- Job: close the mouth of one stator slot, so that the wires stay out of the rotor gap and off the steel.
- Slot: 60 mm long. Radii are from the motor's axis. It is 4.2 mm wide at radius 20 and 6.85 at radius 27.5, with straight sides and 0.8 corner radii. A mouth 2 mm wide opens from radius 20 to the bore at 19. The rotor turns 0.3 mm inside that bore.
- Liner: 0.25 mm of insulation covers the slot's walls from radius 20.66 outwards.
- Winding: 36 wires of 0.75 mm share the slot. Their end turns begin 2 mm beyond each end of the core.
- Insulation: 220 V from an inverter. Inside the slot, the surface path from wire to core must be at least 3 mm.
- Heat: a sensor trips at 130 °C.
- Fitting: drawn in lengthwise behind the coils.
- Quantity: 27,000 a year.

A 0.75 mm wire can slip through a 2 mm mouth and reach the rotor, so something must bridge it without taking much room from the copper.

I use a folded channel of 0.25 mm aramid paper, which insulates and withstands 130 °C. Its flat floor is 2.8 mm wide and rests on the steel lips on both sides of the mouth. The section is about 10 mm long when unfolded, so it takes only 10 × 0.25 = 2.5 mm² of the slot.

The legs lie inside the liner and reach radius 23.5. They lap it by 23.5 - 20.66 = 2.8 mm radially, or 2.9 along the sloping wall. With the liner's 0.25 mm edge, the path from wire to steel exceeds 3 mm.

The channel is 64 mm long. It stands 2 mm out at each end, which covers the core's sharp edges and stops where the end turns begin.

Blanks are cut with a steel-rule die and folded hot.

The part in OpenSCAD (millimetres):

```openscad
// Slot wedge.

$fn = 96;

BORE = 70;
CORE_L = 60;
SLOTS = 18;
SLOT_IN = 20;
SLOT_OUT = 27.5;
SLOT_R = 0.8;
TOOTH = 2.8;
// the wedge's legs lap the liner's, for 3 of creepage
LINER_T = 0.25;
CUFF = 2;
WEDGE_HIGH = 3.5;

// A stator slot on the x axis, between teeth of even width, inset from its walls and from its mouth.
module slot(inset = 0, mouth = 0) {
    half = 180 / SLOTS;
    r = SLOT_R - inset;
    side = [for (x = [SLOT_OUT - inset, SLOT_IN + mouth])
        [x, x * tan(half) - (TOOTH / 2 + inset) / cos(half)]];
    offset(r = r) offset(delta = -r)
        polygon([side[0], side[1], [side[1].x, -side[1].y], [side[0].x, -side[0].y]]);
}

module wedge_section() {
    intersection() {
        difference() {
            slot(LINER_T);
            slot(2 * LINER_T, LINER_T);
        }
        square([2 * (SLOT_IN + WEDGE_HIGH), BORE], center = true);
    }
}

module wedge() {
    translate([0, 0, -CUFF])
        linear_extrude(height = CORE_L + 2 * CUFF)
            wedge_section();
}

wedge();
```
